This plate carries the belt drive that pulls the bridge of a measuring machine along. It hangs off the rear end of an iron side frame.

All positions are from the drive shaft's axis. The frame ends 96 mm ahead of it. The frame's vertical milled seat runs from there to 164 mm ahead, and from 39 to 95 mm below. It has four M5 threads, 113 and 151 mm ahead and 51 and 83 mm below. The shaft's bearing housing is 46 mm across and has a 30 mm spigot and three M4 threads on a 37 mm circle. The motor has a 22 mm pilot and four M4 threads on a 40 mm circle; it is 57 mm across, stands on the housing's side, must clear the frame's end, and drives the shaft by a toothed belt at 94.3 mm centres, which has to be tightened.

The long belt pulls forward with 230 N, 44 mm out from the plate's face. The shaft should tilt by less than 0.2°. A cover leaves 110 mm below, 55 mm above and 50 mm behind, but one of the posts that hold it crosses the plate's plane 36 mm above. 200 a year.

Tilt decides this plate. The belt's pull acts 48 mm from the middle of an 8 mm plate, so it bends the plate with 230 x 48 = 11 N m. The narrowest section, at the frame's end, is 52 mm high, and 73 mm hang free before the housing. In steel the shaft tilts by 11,000 x 73 / (206,000 x 2,219) = 0.0018 rad, or 0.1°. Aluminium would give three times that and miss the limit. The plate is therefore milled from steel plate and zinc plated.

Four M5 screws hold it in the frame's seat. Beyond the frame it widens downward to take the motor, which sits ahead of and below the shaft, 52° from level. There the motor's body clears the frame's end by 9 mm and stays inside the cover.

The housing's spigot fits a reamed 30 mm hole. The motor's pilot and screws pass through slots with 3 mm of travel, all along the line to the shaft, so the motor is slid outward to tighten the belt.

The model, in OpenSCAD:

```openscad
// Y drive plate. Its x runs to the rear and its y upward, from the shaft.

$fn = 96;

// clearance holes
CLEAR_4 = 4.5;
CLEAR_5 = 5.5;
FRAME_Y = [-517, 655];
RIDE = 28;  // height of the bridge's underside over the rail's seat on the frame
MOTOR_PILOT = 22;
MOTOR_PCD = 40;
FINE_PITCH = 2;  // GT2 belt
COARSE_PITCH = 5;  // T5 belt
COARSE_BACK = 0.58;
MOTOR_TEETH = 20;
WHEEL_TEETH = 160;
PULLEY_TEETH = 16;
REDUCTION_TEETH = 195;
MOTOR_R = MOTOR_TEETH * FINE_PITCH / (2 * PI);
WHEEL_R = WHEEL_TEETH * FINE_PITCH / (2 * PI);
PULLEY_R = PULLEY_TEETH * COARSE_PITCH / (2 * PI);

// the distance at which the endless belt is taut
function taut(centres, rounds = 20) =
    rounds == 0 ? centres :
    let (slant = asin((WHEEL_R - MOTOR_R) / centres))
    taut((REDUCTION_TEETH * FINE_PITCH - PI * (WHEEL_R + MOTOR_R)
          - 2 * slant * PI / 180 * (WHEEL_R - MOTOR_R)) / 2 / cos(slant), rounds - 1);

CENTRES = taut(100);
PLATE_T = 8;
TENSION_SLOT = 3;
HOUSING_PCD = 37;
SPIGOT_D = 30;
SHAFT_H = RIDE - COARSE_BACK - PULLEY_R;  // over the same seat; the long belt's upper run lies against the bridge's underside
Y_SHAFT_Y = 751;
Y_MOTOR_ANGLE = 51.75;
Y_PLATE_HOLES = [for (y = [600, 638], z = [-68, -36]) [y, z]];

function ring(d, count, start = 0, at = [0, 0]) =
    [for (k = [0 : count - 1])
        let (a = start + 360 * k / count)
        at + d / 2 * [cos(a), sin(a)]];

function unit(v) = v / norm(v);

// The arc that rounds corner b between its neighbours a and c.
function arc(a, b, c, r) =
    let (u = unit(a - b), v = unit(c - b),
         half = acos(u * v) / 2,
         centre = b + unit(u + v) * r / sin(half),
         from = b + u * r / tan(half) - centre,
         sweep = sign(cross(v, u)) * (180 - 2 * half),
         steps = ceil($fn * abs(sweep) / 360))
    [for (i = [0 : steps])
        let (t = sweep * i / steps)
        centre + [from.x * cos(t) - from.y * sin(t), from.x * sin(t) + from.y * cos(t)]];

module holes(points, d) {
    for (p = points) translate(p) circle(d = d);
}

// A polygon through corners [u, v, radius].
module outline(points) {
    n = len(points);
    function xy(i) = [points[i % n][0], points[i % n][1]];
    polygon([for (i = [0 : n - 1])
        each arc(xy(i + n - 1), xy(i), xy(i + 1), points[i][2])]);
}

// Slots along x; length between their centres.
module slots(points, length, d) {
    for (p = points)
        translate(p) hull()
            for (x = [-length / 2, length / 2]) translate([x, 0]) circle(d = d);
}

// Seat of the bearing housing, and slots in which the motor tightens its belt.
module drive_holes(turn) {
    rotate(turn) {
        circle(d = SPIGOT_D);
        holes(ring(HOUSING_PCD, 3), CLEAR_4);
        slots([[CENTRES, 0]], TENSION_SLOT, MOTOR_PILOT + 0.5);
        slots(ring(MOTOR_PCD, 4, 45, [CENTRES, 0]), TENSION_SLOT, CLEAR_4);
    }
}

front = Y_PLATE_HOLES[0][0] - 10 - Y_SHAFT_Y;
low = Y_PLATE_HOLES[0][1] - 10 - SHAFT_H;
high = Y_PLATE_HOLES[1][1] + 10 - SHAFT_H;
neck = FRAME_Y[1] + 4 - Y_SHAFT_Y;

translate([0, 0, -PLATE_T])
    linear_extrude(height = PLATE_T)
        difference() {
            outline([
                [front, low, 4],
                [neck, low, 6],
                [neck, low - 14, 4],
                [-25, low - 14, 12],
                [30, -20, 12],
                [30, 29, 12],
                [-30, 29, 12],
                [neck + 8, high, 6],
                [front, high, 4]
            ]);
            drive_holes(180 + Y_MOTOR_ANGLE);
            holes([for (p = Y_PLATE_HOLES) p - [Y_SHAFT_Y, SHAFT_H]], CLEAR_5);
        }
```
